We need the core of a friction disc for a motor's holding brake. It carries a lining ring on each face, 90 inside, 122 outside and 2 thick, bonded on. Springs clamp the pack with 1,320 N, and it then holds up to 42 N m. Released, it turns at up to 3,000 rpm and must slide freely by 0.25 on its hub.

The hub, on the same axis, has an external involute spline of module 2 with 34 teeth at 20 degrees, 72 over the tips and 63 at the roots. It enters unseen, nose first; the nose is a cone starting at 61, and may be 2 off centre.

Three fixed posts, 10 across, stand round the disc on a 134 circle. The pack, linings included, may be up to 9 thick. The brake is dry and gets hot. Yearly need: 3,000.

A flat ring with a toothed bore is enough. I laser-cut it from C45, broach the spline and grind both faces, since the linings need flat, parallel seats.

The outside is 122 mm, level with the linings and 1 mm inside the posts. The core is 3.8 mm thick, so the pack comes to about 7.9 mm with its bond lines. The torque puts 42 / 0.034 = 1,235 N on the spline. With 3.6 mm of tooth engaged, that is about 3 MPa if all 34 teeth bear.

The bore is 64.8 mm, clear of the hub's roots, and the tooth spaces are 0.15 mm wider than the hub's teeth, so the disc slides freely. The price is about 0.25 degrees of play. Both ends of the teeth have a 0.8 mm chamfer, which helps the hub's cone to find the bore.

CAD program (FreeCAD, mm):

```python
"""Brake disc."""

from math import acos, cos, degrees, pi, radians, sin, tan

import FreeCAD as App
import Part
from FreeCAD import Vector

DISC_THICK = 3.8
LINING = (90, 122, 2)
SPLINE_MODULE, SPLINE_TEETH, SPLINE_PLAY, SPLINE_EDGE = 2, 34, 0.15, 0.8


def polar(radius, angle):
    return Vector(radius * cos(radians(angle)), radius * sin(radians(angle)), 0)


SPLINE_R = SPLINE_MODULE * SPLINE_TEETH / 2


def spline_outline(root, tip, thicker):
    """Involute teeth of 20 degrees from the radius root to tip, thicker by so much on the pitch circle."""
    base = SPLINE_R * cos(radians(20))

    def flank(radius, middle, side):
        roll, pitch_roll = acos(min(base / radius, 1)), radians(20)
        half = (pi * SPLINE_MODULE / 2 + thicker) / (2 * SPLINE_R) + tan(pitch_roll) - pitch_roll - tan(roll) + roll
        return polar(radius, middle + side * degrees(half))

    step = 360 / SPLINE_TEETH
    edges = []
    for middle in (k * step for k in range(SPLINE_TEETH)):
        rising = [flank(radius, middle, -1) for radius in (root, SPLINE_R, tip)]
        falling = [flank(radius, middle, 1) for radius in (tip, SPLINE_R, root)]
        following = flank(root, middle + step, -1)
        edges += [
            Part.Arc(*rising).toShape(),
            Part.Arc(rising[-1], polar(tip, middle), falling[0]).toShape(),
            Part.Arc(*falling).toShape(),
            Part.Arc(falling[-1], polar(root, middle + step / 2), following).toShape(),
        ]
    return Part.Face(Part.Wire(edges))


DISC_BORE = 2 * (SPLINE_R - 0.8 * SPLINE_MODULE)


def disc_spline():
    return spline_outline(DISC_BORE / 2, SPLINE_R + 1.2 * SPLINE_MODULE, SPLINE_PLAY)


disc = Part.makeCylinder(LINING[1] / 2, DISC_THICK)
disc = disc.cut(disc_spline().extrude(Vector(0, 0, DISC_THICK)))
for z, way in ((0, 1), (DISC_THICK, -1)):
    # 45 degree bevel on the spline's edge, begun 1 mm outside the disc
    bevel = Part.makeCone(
        DISC_BORE / 2 + SPLINE_EDGE + 1,
        DISC_BORE / 2 - 0.2,
        SPLINE_EDGE + 1.2,
        Vector(0, 0, z - way),
        Vector(0, 0, way),
    )
    disc = disc.cut(bevel)

result = disc
Part.show(result)
```
